Along the left side of a pool robot's tunnel, this part carries a removable leaf tray and keeps it home; 3,000 are needed a year, and a matching part does the same on the right. Measured from the hull's centre at the floats' bottoms, the tray's side lies 131 mm out, and three 5 mm pins reach from it to 136.2 mm at a height of 66, placed 88 and 15 mm ahead of centre and 105 behind; the tunnel's wall is at 136.7 there and at 136.1 under the bridge, with a 1.25 mm cove in the corner, and the bridge's underside, which may be given bosses, is at 89.5. The tray leaves forward and 15° down, weighs 0.76 kg full and may be jolted at 2 g, yet a hand must free it from both sides with less than 50 N, in sun and chlorinated water.

A 2 g jolt pulls with 15 N on the whole tray, and a hand may use 50, so a sprung catch can tell them apart. The outer pins hang in open hooks tilted 15°, the way the tray leaves. Their mouths flare, so the tray finds its way in. Only the front pin seats hard; the rear has 1 mm to spare, so the two never fight over length.

The middle pin is held by a leaf 34 mm long, 26 wide and 2.7 thick, moulded in one with the rail. Lifted 3 mm, it strains by 1.5 × 2.7 × 3 / 34² = 1.1%, which ASA stands now and then. Both catches together should release at 25 N wet and 40 dry, still to be tested.

The plate is 3.5 mm thick, to fit between tray and wall. The wide leaf lies above the tray's rim, where there is room. Two feet under the bridge have open slots for screws, which need no side action in the mould.

The model, in CadQuery:

```python
"""Left tray rail, mirrored from the right one: x runs forward from the hull's centre, y up from the floats' bottoms, and z from the rail's back, 135.8 out, toward the tunnel's middle."""

import math
import cadquery as cq

HALF_L = 224
RIM = 92
WALL = 2.5
COVE = WALL / 2
ROOF = RIM - WALL
CLEAR = 3.8
TRAY_TOP = 66
TRAY_FALL = 15
FRONT_PIN_Y = -88
CATCH_PIN_Y = -15
REAR_PIN_Y = 105
PIN_D = 5
RAIL_X, RAIL_T, RAIL_BAR, RAIL_FOOT, RAIL_SCREW_X = 135.8, 3.5, 5, (20, 12), 126.5
HOOK_LEDGE, HOOK_L, HOOK_JAW, HOOK_POST, HOOK_PLAY = 11, 21, 5.5, 9, 0.4
HOOK_RAMP, HOOK_FLARE = 20, 35  # the mouth takes a pin 9 low or 7 high; on a table the tray lies 5 low
CATCH_L, CATCH_T, CATCH_W, CATCH_Z, CATCH_POST = 34, 2.7, 26, 69.7, 14  # a leaf of 5 N/mm on a hollow post; the pin lifts it by 3
CATCH_PLAY = 0.2  # lets the catch drop behind the pin before the tray meets its stop
CATCH_FACE, CATCH_FACE_L, CATCH_LEAD, CATCH_R = 54, 4, 20, 0.7  # the two hold 25 N wet and 40 dry; a full tray jolted at 2 g pulls 15
HANGER_T = 2.5  # the rails' feet


def sin(angle):
    return math.sin(math.radians(angle))


def cos(angle):
    return math.cos(math.radians(angle))


def tan(angle):
    return math.tan(math.radians(angle))


def hanger_foot():
    """A foot along the roof, with an open slot for its screw."""
    (width, reach), screw = RAIL_FOOT, RAIL_X - RAIL_SCREW_X
    foot = (
        cq.Workplane("XY", origin=(0, ROOF - HANGER_T / 2, 0))
        .rect(width, HANGER_T)
        .extrude(RAIL_T + reach, taper=0.6)
    )
    slot = (
        cq.Workplane("XZ", origin=(0, RIM, screw))
        .circle(CLEAR / 2)
        .extrude(3 * HANGER_T)
        .polyline([(-CLEAR / 2, 0), (CLEAR / 2, 0), (CLEAR / 2 + 0.3, reach), (-CLEAR / 2 - 0.3, reach)])
        .close()
        .extrude(3 * HANGER_T)
    )
    return foot.cut(slot)


def hook(spare):
    """The outline of a jaw round a pin at the origin, which leaves toward -x; spare is the room behind the pin."""
    r, top = PIN_D / 2, 2 * (ROOF - TRAY_TOP)
    back, roof = r + spare, r + HOOK_PLAY
    return [
        (-HOOK_L, -r - HOOK_JAW),
        (back + HOOK_POST, -r - HOOK_JAW),
        (back + HOOK_POST, top),
        (-HOOK_L, top),
        (-HOOK_L, roof + (HOOK_L - PIN_D) * tan(HOOK_FLARE)),
        (-PIN_D, roof),
        (back, roof),
        (back, -r),
        (-HOOK_LEDGE, -r),
        (-HOOK_L, -r - (HOOK_L - HOOK_LEDGE) * tan(HOOK_RAMP)),
        (-HOOK_L, -r - HOOK_JAW),
    ]


CATCH_DOWN = cq.Vector(-cos(CATCH_FACE), -sin(CATCH_FACE))
CATCH_TIP = cq.Vector(CATCH_PIN_Y - CATCH_PLAY - PIN_D / 2 * sin(CATCH_FACE), TRAY_TOP + PIN_D / 2 * cos(CATCH_FACE)) + CATCH_DOWN * CATCH_FACE_L
CATCH_END, CATCH_ROOT = CATCH_TIP.x - (CATCH_Z - CATCH_TIP.y) / tan(CATCH_LEAD), CATCH_TIP.x + CATCH_L


def make_tray_rail():
    """The right rail: x runs aft, y up, and z out from the tunnel wall. Two hooks carry the tray, and a sprung leaf keeps its middle pin home."""
    stern, post_h, root = REAR_PIN_Y + RAIL_FOOT[0] / 2 + 1, ROOF - RAIL_BAR - CATCH_Z, (CATCH_ROOT, CATCH_Z + CATCH_T)
    catch_top = CATCH_TIP - CATCH_DOWN * ((CATCH_Z - CATCH_TIP.y) / sin(CATCH_FACE))

    plate = (
        cq.Sketch()
        .polygon([
            (FRONT_PIN_Y, ROOF),
            (FRONT_PIN_Y, ROOF - RAIL_BAR),
            (CATCH_ROOT, ROOF - RAIL_BAR),
            root,
            (CATCH_END, CATCH_Z + CATCH_T),
            (CATCH_END, CATCH_Z),
            (CATCH_TIP.x, CATCH_TIP.y),
            (catch_top.x, catch_top.y),
            (stern, CATCH_Z),
            (stern, ROOF),
            (FRONT_PIN_Y, ROOF),
        ])
        .push([(FRONT_PIN_Y, TRAY_TOP)])
        .polygon(hook(0), angle=TRAY_FALL)
        .reset()
        .push([(REAR_PIN_Y, TRAY_TOP)])
        .polygon(hook(1), angle=TRAY_FALL)
        .reset()
        .push([(0, ROOF + RIM / 2)])
        .rect(2 * HALF_L, RIM, mode="s")
        .reset()
        .clean()
        .vertices(cq.selectors.BoxSelector((-HALF_L, 0, -1), (HALF_L, TRAY_TOP - 1, 1)))
        .fillet(0.7)
        .reset()
        .vertices(
            cq.selectors.NearestToPointSelector(root)
            + cq.selectors.NearestToPointSelector((CATCH_PIN_Y, CATCH_Z))
        )
        .fillet(CATCH_R)
        .reset()
    )
    rail = cq.Workplane("XY").placeSketch(plate).extrude(RAIL_T, taper=0.6)

    leaf = (
        cq.Sketch()
        .polygon([
            (CATCH_END, CATCH_Z),
            (CATCH_ROOT + CATCH_POST, CATCH_Z),
            (CATCH_ROOT + CATCH_POST, CATCH_Z + post_h),
            (CATCH_ROOT, CATCH_Z + post_h),
            root,
            (CATCH_END, CATCH_Z + CATCH_T),
            (CATCH_END, CATCH_Z),
        ])
        .vertices(cq.selectors.NearestToPointSelector(root))
        .fillet(CATCH_R)
        .reset()
    )
    rail = rail.union(cq.Workplane("XY").placeSketch(leaf).extrude(CATCH_W, taper=0.6))

    hollow = cq.Sketch().rect(CATCH_POST - 2 * WALL, post_h - 2 * WALL).vertices().fillet(1).reset()
    post_end = cq.Plane(
        origin=(CATCH_ROOT + CATCH_POST / 2, CATCH_Z + post_h / 2, CATCH_W),
        xDir=(1, 0, 0),
        normal=(0, 0, -1),
    )
    rail = rail.cut(cq.Workplane(post_end).placeSketch(hollow).extrude(CATCH_W - RAIL_T, taper=0.6))

    for y in (FRONT_PIN_Y, REAR_PIN_Y):
        rail = rail.union(hanger_foot().translate((y, 0, 0)))

    # clears the cove under the bridge
    cove = (
        cq.Workplane("YZ")
        .polyline([(ROOF - COVE, 0), (ROOF, 0), (ROOF, COVE)])
        .close()
        .extrude(HALF_L, both=True)
    )
    return rail.cut(cove)


result = make_tray_rail().mirror("YZ")
```
